When a field drone is folded for transport, each outer arm must be caught and held by a swinging clip on the next arm. The clip turns about an upright post, 9.2 mm in diameter and 34 mm high with a hole for an M3 bolt, beside a flat face 5.05 mm from the post's axis at mid-height and, through its 1° of draft, 5.35 mm level with the post's ends; it must stop against that face both when stowed and when swung out by 38°, where a 30 mm tube arrives level with the post's middle, its axis crossing 64.9 mm away. It must hold against the 15 N that the arm's weight can pull, yet let go by hand, and 18,000 a year will live outdoors.

The tube must snap in and out many times, so the clip needs a springing jaw. I mould it in PA6-GF30 on its side, which lets the mould form the whole jaw without a slide.

Only the upper jaw springs. It is about 2.9 mm thick and 25.4 mm long to its barb, which overlaps the tube by 1.5 mm. Bending strain is 3 × 2.9 × 1.5 / (2 × 25.4²) = 1.0%. In a snap that is used often, moist PA6-GF30 bears about 1.0 to 1.2%, and dry less. A barb of 2.1 mm, which would also lie 1.1 mm further from the root, would be too much: 3 × 2.9 × 2.1 / (2 × 26.5²) = 1.3%. The clips must be conditioned before use. I estimate release at about 27 N, above the required 15 N but within a hand's pull; this needs testing.

Two ears embrace the post, with flats at their heel that form both stops. These flats lie 5.3 mm from the axis, because they meet the drafted face where it is 5.35 mm away: the clip can turn about 0.5° past each stop, besides the bolt's play. With flats at 5 mm it could turn about 3.7°, and when stowed it would lean on the arm's lock sleeve before it got there. The arm between pivot and jaw is cored from both sides to a 2 mm web with ribs, which keeps the section thin. A jig drills the pivot through both ears, because that hole lies across the mould's draw.

The model, in FreeCAD:

```python
"""Arm clip."""

import math
import FreeCAD as App
import Part
from FreeCAD import Vector

FOLD_X, PIN_Y, FOLD = 316, 31, 112  # the fold's pin, and how far the arm swings
DRAFT = 1
OUTER_D = 30
CLIP_AT = (2.5, -32)
CLIP_STOP = 5.3  # from the pivot's axis to the ears' flats; the drafted face that stops them is 5.35 away there
CLIP_POST_HALF = 17
CLIP_HALF = 21.5
CLIP_SWING = 38
CLIP_CORNER_R = 1  # inside corners
CLIP_BARB, JAW_W, JAW_ROOT, JAW_UNDER, JAW_FLOOR, JAW_TIP = 1.5, 14, 46.5, 18.2, 9.3, 16  # an arm pulls free at about 27 N; its own weight pulls 15


def lean(depth):
    """How far a drafted face runs in over its depth."""
    return abs(depth) * math.tan(math.radians(DRAFT))


def swung(point, angle):
    c, s = math.cos(math.radians(angle)), math.sin(math.radians(angle))
    return (point[0] * c - point[1] * s, point[0] * s + point[1] * c)


def inset(corners, by):
    """An anticlockwise outline, set in all round."""
    moved = []
    for a, b, c in zip(corners[-1:] + corners[:-1], corners, corners[1:] + corners[:1]):
        u = Vector(b[0] - a[0], b[1] - a[1], 0).normalize()
        v = Vector(c[0] - b[0], c[1] - b[1], 0).normalize()
        reach = by / (1 + u.dot(v))
        moved.append((b[0] - (u.y + v.y) * reach, b[1] + (u.x + v.x) * reach))
    return moved


def oblong(x0, x1, y0, y1):
    return [(x0, y0), (x1, y0), (x1, y1), (x0, y1)]


def rounded(points, centres, radius):
    """A closed wire through convex corners, each rounded about its centre."""
    arcs = []
    for a, b, c, centre in zip(points[-1:] + points[:-1], points, points[1:] + points[:1], centres):
        u, v = (b - a).normalize(), (c - b).normalize()
        start = b + u * (centre - b).dot(u)
        end = b + v * (centre - b).dot(v)
        arcs.append((start, centre + (b - centre).normalize() * radius, end))
    edges = []
    for arc, following in zip(arcs, arcs[1:] + arcs[:1]):
        edges.append(Part.Arc(*arc).toShape())
        edges.append(Part.LineSegment(arc[2], following[0]).toShape())
    return Part.Wire(edges)


def stack(corners, levels, radius=0):
    """A solid through an XZ outline at each level (height toward -y, inset), its corners rounded to radius."""
    sections = []
    for height, by in levels:
        points = [Vector(x, -height, z) for x, z in inset(corners, by)]
        if radius:
            corner_r = max(radius - by, 0.2)
            centres = [Vector(x, -height, z) for x, z in inset(corners, by + corner_r)]
            sections.append(rounded(points, centres, corner_r))
        else:
            sections.append(Part.makePolygon(points + points[:1]))
    return Part.makeLoft(sections, True, True)


def drafted(corners, start, end, radius=0):
    """An outline that narrows from start to end; if they lie on both sides of the plane, from the plane both ways."""
    levels = [(start, lean(start)), (0, 0), (end, lean(end))] if start * end < 0 else [(start, 0), (end, lean(end - start))]
    return stack(corners, levels, radius)


def blunted(room, mouth, radius):
    """The core of a pocket, rounded on every ridge but those of its mouth: it leaves that radius in the inside corners."""
    ridges = [e for e in room.Edges if abs(e.CenterOfMass.y - mouth) > 0.01]
    return room.makeFillet(radius, ridges)


def clip_reach():
    """From the clip's pivot to the axis of the folded tube of the arm before."""
    folded = swung((0, -PIN_Y), FOLD)
    on_tube = swung((FOLD_X + folded[0], PIN_Y + folded[1]), -60)
    return swung((on_tube[0] - FOLD_X - CLIP_AT[0], on_tube[1] - CLIP_AT[1]), CLIP_SWING)[0]


def arm_clip_moulding():
    """About its pivot, the jaw toward +x. Flats on its ears stop it at both ends of its swing; the upper jaw has the barb."""
    jaw, r, half, neck, ear = clip_reach(), OUTER_D / 2, JAW_W / 2, CLIP_STOP, CLIP_POST_HALF + 0.05
    heel, heel_tip = swung((0, neck), CLIP_SWING), swung((-neck - 0.4, neck), CLIP_SWING)
    barb, mouth = jaw + math.sqrt(r**2 - (r - CLIP_BARB) ** 2) + 0.4, jaw + JAW_TIP + 1

    side = [(-2 * half, -CLIP_HALF), (jaw - 22, -CLIP_HALF), (jaw + 2, -r - 3.4), (jaw + JAW_TIP, -r - 2.6), (jaw + JAW_TIP, r + 2.6), (jaw + 2, r + 3.4), (jaw - 22, CLIP_HALF), (-2 * half, CLIP_HALF)]
    clip = drafted(side, -half, half)

    flare = [(JAW_ROOT / 2, neck), (JAW_ROOT - 3, half), (mouth, half)]
    profile = [heel, heel_tip, (heel_tip[0] - 0.02, 0), (-2.5, -neck), *[(x, -y) for x, y in flare], *reversed(flare), (0, neck)]
    bottom = -CLIP_HALF - 1
    points = [Vector(x, y, bottom) for x, y in profile]
    round_back = Part.Arc(points[-1], Vector(*swung((0, neck), CLIP_SWING / 2), bottom), points[0]).toShape()
    outline = Part.Wire(Part.makePolygon(points).Edges + [round_back])
    clip = clip.common(Part.Face(outline).extrude(Vector(0, 0, 2 * (CLIP_HALF + 1))))

    # the cores of the -y half; those of the other half mirror them
    cores = [drafted(oblong(-2 * half, neck + 2.5, -ear - lean(half), ear + lean(half)), half, 0, CLIP_CORNER_R)]
    cores.append(Part.makeCone(r + lean(half), r, half, Vector(jaw, -half, 0), Vector(0, 1, 0)))
    lead_in = [(jaw, -r), (barb, -r), (mouth, -r - 1.4), (mouth, r + 1.4), (barb, r - CLIP_BARB), (jaw, r - CLIP_BARB)]
    cores.append(stack(lead_in, [(0, 0), (half, -lean(half))]))
    relief = [(JAW_ROOT - 3, JAW_FLOOR), (jaw - 8, JAW_FLOOR), (jaw + 3, r - 1.7), (jaw - 3, r + 1.1), (JAW_ROOT, JAW_UNDER), (JAW_ROOT - 2.1, JAW_UNDER - 0.7), (JAW_ROOT - 3, JAW_UNDER - 2.4)]
    cores.append(drafted(relief, half, 0, CLIP_CORNER_R))  # lets the upper jaw spring
    cells = [oblong(x, x + 9.2, z, z + 11) for x in (10, 21, 32) for z in (-18.1, -5.5, 7.1)]
    cells += [oblong(43, 47.5, -5.5, 7.5), [(43, -7.1), (43, -18.1), (jaw - 7, -16.4), (48.5, -7.1)]]
    cores += [blunted(drafted(cell, half, 1), -half, CLIP_CORNER_R) for cell in cells]

    cores += [core.mirror(Vector(0, 0, 0), Vector(0, 1, 0)) for core in cores]
    for core in cores:
        clip = clip.cut(core)
    return clip


clip = arm_clip_moulding()
clip = clip.cut(Part.makeCylinder(3.2 / 2, 2 * (CLIP_HALF + 1), Vector(0, 0, -CLIP_HALF - 1)))

result = clip.removeSplitter()
Part.show(result)
```
